Backing for a dust mop that a cleaning robot trails over hard floors. Datum: middle of the plate's underside; x across the robot.

- Below: a microfibre pad, 536 × 136 mm, held by self-adhesive hook strips. It must be pressed evenly and peel off by hand.
- Above: a steel arm 3 mm thick, with a foot 36 mm wide, lies 9 mm over the underside. Three M4 × 10 screws at x = −100, 0 and 100 come from above.
- Each end gets a plastic cap, with one M4 screw from above at x = ±241.
- The arm lets the mop rise over sills; only its own weight presses it down.
- Damp dust, and knocks against door frames.
- 1,500 a year.

The pad needs a long, flat and stiff back, and the section never changes along it. That is an extrusion: 6063 aluminium, sawn to 512 mm and tapped.

The plate is 114 mm wide, so the pad stands out by about 11 mm all round and softens knocks. The flat underside gives the hook strips their full area.

Height is put where it is useful. The edges are only 3.5 mm thick, and a ridge 42 mm wide rises to 9 mm in the middle, where the arm's foot lies. The ridge stiffens the plate along its length. Two hollow chambers in it save metal.

Between them stays a solid web 9 mm wide. All five M4 threads are cut into it, through the full 9 mm, so the arm's screws get 7 mm of thread without any inserts.

CAD program (CadQuery, mm):

```python
"""Mop plate."""

import cadquery as cq

SIDES = (1, -1)  # signs of y, for the two chambers
MOP_L = 512
MOP_W = 114
MOP_Z = 15
MOP_TOP = 24
MOP_CLIP = 30
MOP_SCREWS = (-100, 0, 100)


def mop_section():
    """Across the plate: y from its middle, and z from its underside."""
    w, h = MOP_W / 2, MOP_TOP - MOP_Z
    half = [(w, 0), (w, 3.5), (26, 5), (21, h)]
    return (
        cq.Workplane("YZ")
        .polyline(half + [(-y, z) for y, z in reversed(half)])
        .close()
        .pushPoints([(s * (4.5 + 18) / 2, (2 + h - 2.5) / 2) for s in SIDES])
        .rect(18 - 4.5, h - 2.5 - 2)
    )


holes = (*MOP_SCREWS, MOP_CLIP / 2 - MOP_L / 2, MOP_L / 2 - MOP_CLIP / 2)

result = (
    mop_section()
    .extrude(MOP_L / 2, both=True)
    .copyWorkplane(cq.Workplane("XY", origin=(0, 0, MOP_TOP - MOP_Z)))
    .pushPoints([(x, 0) for x in holes])
    .hole(4, MOP_TOP - MOP_Z)
)
```
